A die spring in a prosthetic foot pushes against a bulkhead, and this piece stands between them. Take the bulkhead's face as zero, on the spring's axis. Two 2 mm dowels stand 3 mm out of it at 8 mm to either side, and the face ends 4.1 mm below the axis. The spring, 20 mm outside and 10 mm in the bore, has a rate of 177 N/mm and a free length of 38 mm. It is 37.7 mm long as fitted, and its far end lies at 54.7 mm on a moving cap. The cap has a 4 mm long spigot in the spring and must be stopped firmly, but not harshly, after 7.3 mm of travel.

A flat magnetic actuator, 11.8 mm wide, 10.5 mm high and 14.6 mm long, must sit against the bulkhead on the same axis, with its leads leaving above and below. Its topmost and lowest 1.5 mm are only 8 mm wide. Rods pass 11.3 mm to either side. The spring gives 1.1 kN at each step; a stumble can bring 2.8 kN. 50 a year.

The spring's near end falls at 54.7 − 37.7 = 17 mm, which leaves room behind it for the actuator. The seat is turned from 7075 at the spring's own 20 mm, clear of the rods. A pocket of 12 × 10.7 mm, 14.8 mm deep, is milled from the back. Above and below, the wall is cut away near the bulkhead for the leads. This leaves two horns at the sides, which carry the load on about 55 mm²: 50 MPa at 2.8 kN. The dowels enter the horns and keep the seat from shifting.

In front, a 9.8 mm spigot guides the spring and is also the stop. It ends at 43.4 mm, which is 7.3 mm short of the cap's spigot. A pocket in its end, 6.2 × 3.9 mm, takes a rubber buffer to soften the landing. The rim round it, 22.6 mm², takes what the spring does not: 2.8 − 1.35 = 1.45 kN, or 64 MPa.

The model, in CadQuery:

```python
"""Spring seat. x runs forward along the spring's axis, y to the left and z up; the bulkhead's face is at x = 40.7 (LUG_FRONT)."""

import math
import cadquery as cq

LUG_FRONT = 40.7
DOWEL_Y, DOWEL_D, DOWEL_L = 8, 2, 6
SPRING_TRAVEL = 7.3  # in a stumble, or if the foot locks the spring in too early in a step, the cap lands on the seat's spigot after this, and no load takes the spring further
SPRING_D = 20
SPRING_FITTED = 37.7
BUFFER_POCKET = (6.2, 3.9)
SEAT_FRONT, HORN_Z, SLOPE_FOOT, SLOPE_TOP, SPIGOT_D, SPIGOT_L = 57.7, 4.6, 48.2, 53.6, 9.8, 4
SEAT_POCKET = (6, 5.35, 55.5)  # half width, half height, floor; the height is milled to suit each lot's actuators and glue
SPRING_END = SEAT_FRONT + SPRING_FITTED
SEAT_TIP = SPRING_END - SPIGOT_L - SPRING_TRAVEL


def seat_cut():
    """What is cut from the top of the seat, seen from the side."""
    return [(LUG_FRONT - 1, HORN_Z), (SLOPE_FOOT, HORN_Z), (SLOPE_TOP + 1, HORN_Z + SLOPE_TOP + 1 - SLOPE_FOOT), (LUG_FRONT - 1, HORN_Z + SLOPE_TOP + 1 - SLOPE_FOOT)]


def seat_pocket():
    return (
        cq.Workplane("YZ", origin=(LUG_FRONT, 0, 0))
        .rect(2 * SEAT_POCKET[0], 2 * SEAT_POCKET[1])
        .extrude(SEAT_POCKET[2] - LUG_FRONT)
        .edges("|X")
        .fillet(1.6)
    )


def dowel_hole(y):
    """A hole from the seat's rear face, ending in a 140 degree drill point."""
    radius, depth = (DOWEL_D + 0.1) / 2, DOWEL_L / 2 + 0.6
    return (
        cq.Workplane("XY", origin=(LUG_FRONT, y, 0))
        .polyline([(0, 0), (0, radius), (depth, radius), (depth + radius * math.tan(math.radians(20)), 0)])
        .close()
        .revolve(360, (0, 0), (1, 0))
    )


r = SPRING_D / 2
seat = (
    cq.Workplane("YZ", origin=(LUG_FRONT, 0, 0))
    .circle(r)
    .extrude(SEAT_FRONT - LUG_FRONT)
    .faces(">X")
    .workplane()
    .circle(SPIGOT_D / 2)
    .extrude(SEAT_TIP - SEAT_FRONT)
    .faces(">X")
    .chamfer(0.8)
    .faces(">X")
    .workplane()
    .hole(*BUFFER_POCKET)
    .cut(seat_pocket())
)
for side in (1, -1):
    slope = cq.Workplane("XZ").polyline([(x, side * z) for x, z in seat_cut()]).close().extrude(r + 1, both=True)
    seat = seat.cut(slope).cut(dowel_hole(side * DOWEL_Y))

result = seat
```
